Through the middle of a robot's elbow drive runs a loom of four cable trunks, each 6 mm across. The motor shaft round it turns at up to 2,400 rpm and must never touch it. Design what separates them. Datum: the outer end of the torque sensor's collar, z = 0, counting inward. The collar has a 24.05 mm bore, 21 mm long, and turns slowly with the arm. The rotating parts have a 26 mm bore at their narrowest and end, with the encoder, at z = 126. Plugs of 7 x 10.6 mm are threaded through at assembly. The loom may lean on the free end with 10 N. Only the collar can hold the part. Dry, some grease, motor warmth. 400 a year.

A plain tube does it, held at one end. Outside it is 24 mm, which fits the collar with room for glue and stands 1 mm clear of the shaft. A 1 mm wall leaves a 22 mm bore. The plug's diagonal is 12.7 mm and the four trunks together need about 14.5 mm, so both pass easily.

I use phenolic laminate tube: it insulates, and it would not score the shaft if they ever met. The question is whether so thin a tube sags into the shaft. Over 105.5 mm of free length, 10 N bends it by about 0.1 mm, a tenth of the gap.

The length is 126 mm. Set 0.5 mm inside the collar's end, the tube comes out 0.5 mm beyond the encoder, so no wire meets a turning edge. It is sawn from stock tube and deburred. Stock tube can be 0.1 mm over size and the collar leaves only 0.05 mm. The tube goes in through the collar, free end first, so its full length is ground to 24 mm, plus 0, minus 0.05.

The part in build123d (millimetres):

```python
"""Cable tube 25. Here z = 0 is its free end, 126.5 mm inward from the collar's outer end, and z runs toward the collar."""

from collections import namedtuple
from build123d import *

LEAD_IN, EDGE = 0.5, 0.3  # chamfers of seats and of turned edges
PITCH = {2.5: 0.45, 3: 0.5, 4: 0.7, 5: 0.8, 6: 1}
Unit = namedtuple("Unit", "od ft pcd n m body depth outz proud bore outd opcd on om recess ind ipcd inn reach ratio")
DRIVE_BORE, DRIVE_IN, DRIVE_PCD, DRIVE_SCREWS, DRIVE_REACH = 29, 44, 37, 6, 6  # the input that J1, J2 and J3 share
DRIVE_INPUT = (DRIVE_IN, DRIVE_PCD, DRIVE_SCREWS, DRIVE_REACH)
UNIT_BASE = Unit(147, 11, 132, 12, 5, 115, 32.5, 25, 1, DRIVE_BORE, 97, 57, 12, 6, 44, *DRIVE_INPUT, 160)  # J1: size 32; its bearing allows 580 N m of tilt, and the arm gives 200, or 510 in a hard stop
UNIT_32 = Unit(112, 36, 100, 12, 5, 90, 11, 51, 1, DRIVE_BORE, 78, 57, 12, 6, 44, *DRIVE_INPUT, 160)  # J2: cup type; the thick flange is the circular spline, 110 x 20, with the crossed roller bearing on it
UNIT_25 = Unit(115, 9, 102, 12, 4, 90, 27.5, 21, 1, DRIVE_BORE, 76, 57, 12, 4, 44, *DRIVE_INPUT, 160)  # J3
Motor = namedtuple("Motor", "od stack case")
MOTOR_70 = Motor(70, 22, 75)
MOTOR_68 = Motor(68, 10, 73)
STACK_AT = 13
CASE_END = 15
BRAKE_T = 13
ENCODER_T = 8
Sensor = namedtuple("Sensor", "unit od thick hub spokes spoke pcd bolts m pin tube")
IN_THREES, EVEN = tuple(quarter + 45 + k for quarter in range(0, 360, 90) for k in (-22, 0, 22)), tuple(22.5 + 45 * k for k in range(8))
SENSOR_BASE = Sensor(UNIT_BASE, 108, 17, 67, 8, 2.2, 92, EVEN, 6, (101, 12), 24)
SENSOR_32 = Sensor(UNIT_32, 104, 12, 67, 4, 5, 90, IN_THREES, 5, (90, 34), 24)
SENSOR_25 = SENSOR_32._replace(unit=UNIT_25, spoke=3.2)
COLLAR_H = 6.5
TUBE_WALL = 1


def section(points):
    """A half section for a revolve about z, from (diameter, z) corners."""
    return Face(Wire.make_polygon([(d / 2, 0, z) for d, z in points]))


def broken(points, size=EDGE):
    """The same corners with a chamfer on each square outside one; a corner may name its own size as a third number."""
    points = [p for p, q in zip(points, points[1:] + points[:1]) if p[:2] != q[:2]]
    corners = [Vector(p[0] / 2, p[1]) for p in points]
    sense = sum(a.cross(b).Z for a, b in zip(corners, corners[1:] + corners[:1]))
    out = []
    for k, p in enumerate(corners):
        a, b, cut = corners[k - 1] - p, corners[(k + 1) % len(corners)] - p, (*points[k], size)[2]
        if cut and p.X > 0 and abs(a.dot(b)) < 1e-6 and b.cross(a).Z * sense > 0 and min(a.length, b.length) > 2.4 * cut:
            out += [(2 * q.X, q.Y) for q in (p + a.normalized() * cut, p + b.normalized() * cut)]
        else:
            out.append(points[k][:2])
    return out


def drilled(h):
    """Diameter and depth that the drill leaves."""
    if h.kind.startswith("tap"):
        pitch = h.fine or PITCH[h.d]
        return h.d - pitch, h.depth + 3.5 * pitch * (h.kind == "tap")
    return (h.d - 0.2, h.depth + 1.5) if h.kind == "ream" else (h.d, h.depth)


def holes(*sets):
    """The room that sets of holes take; threads are plain, at their major diameter."""
    cutters = []
    for h in sets:
        d, depth = drilled(h)
        foot = [(d, -h.depth), (d, -depth), (0, -depth - 0.18 * d)] if h.kind in ("tap", "ream") else [(0, -h.depth)]
        one = Solid.revolve(section([(0, 0), (h.d, 0), (h.d, -h.depth), *foot]), 360, Axis.Z)
        cutters += [h.face * Pos(x, y) * one for x, y in h.spots]
    return cutters


def seat(s):
    """The room of a stepped seat, with a lead-in at each step."""
    corners, z = [(0, 1), (s.steps[0][0] + 2 * LEAD_IN, 1)], 0
    for d, depth in s.steps:
        corners += [(d + 2 * LEAD_IN, z), (d, z - LEAD_IN), (d, -depth)]
        z = -depth
    return s.face * Solid.revolve(section(corners + [(0, z)]), 360, Axis.Z)


def machine(seats=(), sets=()):
    """Cuts seats and holes into the part that is being built."""
    for s in seats:
        add(seat(s), mode=Mode.SUBTRACT)
    for h in sets:
        add(holes(h), mode=Mode.SUBTRACT)


def turned(profile, *sets):
    with BuildPart() as piece:
        revolve(section(profile), Axis.Z)
        machine(sets=sets)
    return piece.part


def ring(inner, outer, low, high, edge=EDGE):
    return broken([(inner, low), (outer, low), (outer, high), (inner, high)], edge)


def case_length(m):
    return STACK_AT + m.stack + CASE_END


def collar_top(s):
    return s.thick + COLLAR_H


def drive_length(unit, m):
    return unit.outz + unit.depth + case_length(m) + BRAKE_T + ENCODER_T


J1_TUBE, J2_TUBE, J3_TUBE = ((s.tube, TUBE_WALL, collar_top(s) + drive_length(s.unit, m)) for s, m in ((SENSOR_BASE, MOTOR_68), (SENSOR_32, MOTOR_70), (SENSOR_25, MOTOR_68)))


def tube(d, wall, length):
    return turned(ring(d - 2 * wall, d, 0, length, 0))


result = tube(*J3_TUBE)
```
